Two of a drone's arms end in a lamp that is seen from the ground, and this cover closes the arm's slanted mouth over it, lets the light out and keeps rain and dust from the electronics. Taking the mouth's centre as datum, with x along its slope toward the low end and z outward, the mouth is 75 x 36 mm and a 3 mm thick frame lies flush in it; the frame has openings of 9 x 10 mm at x = -25, y = ±9 mm, with a bar from x = -29.5 to -32 mm beyond them, and a pilot for a 2.2 mm tapping screw at x = 31.5 mm. A 50 x 24 x 1 mm board with white LEDs lies on the frame, a 3 mm foam ring round the mouth has to be squeezed to 2 mm, and 400 covers are needed a year.

Light has to pass, so the cover is printed in tough opal resin, which also spreads the LEDs' points of light. Four hundred a year don't call for a mould.

The outline is 77 x 39 mm and overlaps the mouth on every side. The shell is 1.4 mm thick and stands 10 mm above the mouth, which leaves 7.6 mm above the board. A rim 3.4 mm wide presses on the foam.

Two hooks drop through the frame's openings. The cover is then pushed 1.8 mm along, until they reach 1.5 mm under the bar. One screw holds the other end, so only one has to be undone to reach the lamp. Round the screw a 4.4 mm spigot stands on the frame; with the hooks it sets the foam's 2 mm gap, however hard the screw is turned.

The screw's head sits in a recess that is open toward the low end, so water runs out.

The model, in build123d:

```python
"""Lamp lens."""

from math import radians, tan
from build123d import *

CUT, KEEP = Mode.SUBTRACT, Mode.INTERSECT
CENTRE = [(0, 0)]


def shifted(points, by):
    return [(x + by[0], y + by[1]) for x, y in points]


ST22_FREE = 2.5
ST22_HEAD = 4.8
DRAFT = 1
GASKET_GAP = 2
CAP_L = 77
CAP_W = 39
CAP_R = 6
LENS_H = 10
CAP_WALL, CAP_RIM, CAP_SPIGOT, TIP_FRAME_T = 1.4, 3.4, 4.4, 3
CAP_SCREW, CAP_SEAT = [(31.5, 0)], 4
HOOK_X, HOOK_Y, HOOK_L = -28.2, 9, 1.8


def rod(d, z0, z1, at=CENTRE, on=Plane.XY, taper=0, mode=Mode.ADD):
    """Round bosses or holes from z0 to z1; taper narrows them toward z1."""
    if taper < 0:
        return rod(d - 2 * abs(z1 - z0) * tan(radians(taper)), z1, z0, at, on, -taper, mode)
    with BuildSketch(on.offset(z0)) as sketch:
        with Locations(*at):
            Circle(d / 2)
    return extrude(sketch.sketch, z1 - z0, taper=taper, mode=mode)


def rounded(l, w, r, z=0, at=CENTRE, on=Plane.XY):
    with BuildSketch(on.offset(z)) as sketch:
        with Locations(*at):
            RectangleRounded(l, w, r) if r else Rectangle(l, w)
    return sketch.sketch


def pad(l, w, r, z0, z1, at=CENTRE, on=Plane.XY, taper=0, mode=Mode.ADD):
    """Rectangular pads or pockets with corner radius r; taper narrows them toward z1."""
    return extrude(rounded(l, w, r, z0, at, on), z1 - z0, taper=taper, mode=mode)


def outline(points, r=0, on=Plane.XY):
    """A polygon with rounded corners."""
    clockwise = sum(a[0] * b[1] - a[1] * b[0] for a, b in zip(points, points[1:] + points[:1])) < 0
    with BuildSketch(on) as sketch:
        Polygon(*(points[::-1] if clockwise else points), align=None)
        if r:
            fillet(sketch.vertices(), r)
    return sketch.sketch


def prism(points, z0, z1, on=Plane.XY, r=0, taper=0, mode=Mode.ADD):
    return extrude(outline(points, r, on.offset(z0)), z1 - z0, taper=taper, mode=mode)


def cap_skin(h, inset=0):
    with BuildPart() as skin:
        pad(CAP_L - 2 * inset, CAP_W - 2 * inset, CAP_R - inset, 0, h - inset, taper=3)
        fillet(skin.edges().group_by(Axis.Z)[-1], 3 - inset)
    return skin.part


def cap_notch(h, grow=0, mode=CUT):
    """The recess for the screw's head, open to the end."""
    w = ST22_HEAD + 0.4 + 2 * grow
    return pad(w + 10, w, w / 2 - 0.1, h, CAP_SEAT - grow, shifted(CAP_SCREW, (5, 0)), taper=DRAFT, mode=mode)


h = LENS_H

nose, under = HOOK_X - 1 - HOOK_L, -TIP_FRAME_T
with BuildPart() as cover:
    pad(19, 9, 4.4, GASKET_GAP, h, shifted(CAP_SCREW, (5, 0)), taper=-DRAFT)
    extrude(rounded(CAP_L, CAP_W, CAP_R, GASKET_GAP) - rounded(CAP_L - 2 * CAP_RIM, CAP_W - 2 * CAP_RIM, CAP_R - CAP_RIM, GASKET_GAP), CAP_WALL)
    add(cap_skin(h, CAP_WALL / 2), mode=KEEP)
    add(cap_skin(h) - cap_skin(h, CAP_WALL))
    split(bisect_by=Plane.XY.offset(GASKET_GAP))
    rod(CAP_SPIGOT, 0, GASKET_GAP, CAP_SCREW)
    cap_notch(h)
    rod(ST22_FREE, 0, h, CAP_SCREW, mode=CUT)
    for y in (HOOK_Y, -HOOK_Y):
        pad(4.6, 4.6, 0, h - CAP_WALL / 2, GASKET_GAP, [(HOOK_X - HOOK_L / 2, y)], taper=DRAFT)
        pad(2.2, 4, 0, GASKET_GAP, under - 2, [(HOOK_X, y)], taper=DRAFT)
        prism([(HOOK_X, under), (nose, under), (nose, under - 0.7), (HOOK_X - 1, under - 2), (HOOK_X, under - 2)], -y - 1.8, 1.8 - y, Plane.XZ)

result = cover.part
```
